The operator of a log lifter stands on a folding step, and this cross member ties the step's two side plates together near their hinge. Take the hinge axis as datum, with x running out along the step. The side plates' inner faces are 388 mm apart, and where the member goes they reach from 34 below the axis to 28 above. On each side a 30 mm hinge pin sticks 18.5 inward through the plate. The first bar under the tread begins at x = 62, and the tread itself may begin at x = 52. A rider puts up to 1200 N on the step, sometimes all of it near this member. It lives outdoors; 100 are needed a year.

A flat strip on edge does this job: 388 mm long, 56 high and 6 thick, laser cut from S355 and welded between the side plates. If the whole 1200 N stood on its middle, the moment would be 1200 × 388 / 4 = 116 Nm. On edge the strip has a section modulus of 3136 mm³, so it sees 37 MPa.

I stand it at x = 45 to 51. That leaves 30 mm between it and the hinge pins, and 1 mm to the tread. Its top is level with the side plates at 28. Its lower edge stops 6 mm above theirs, which leaves a ledge for the weld. It has no holes or bends, so any shop can cut a replacement.

CAD program (CadQuery, mm):

```python
"""Step rail, drawn flat: x runs across the step from its middle, y up from the hinge axis, and z out along the step, with z = 0 at the brief's x = 45."""

import cadquery as cq

PLATE = 6
STEP_Y = 200
STEP_TOP = 28
STEP_HEEL = 34

result = cq.Workplane("XY", origin=(0, 6 - STEP_HEEL, 0)).box(
    2 * (STEP_Y - PLATE), STEP_TOP + STEP_HEEL - 6, PLATE, centered=(True, False, False)
)
```
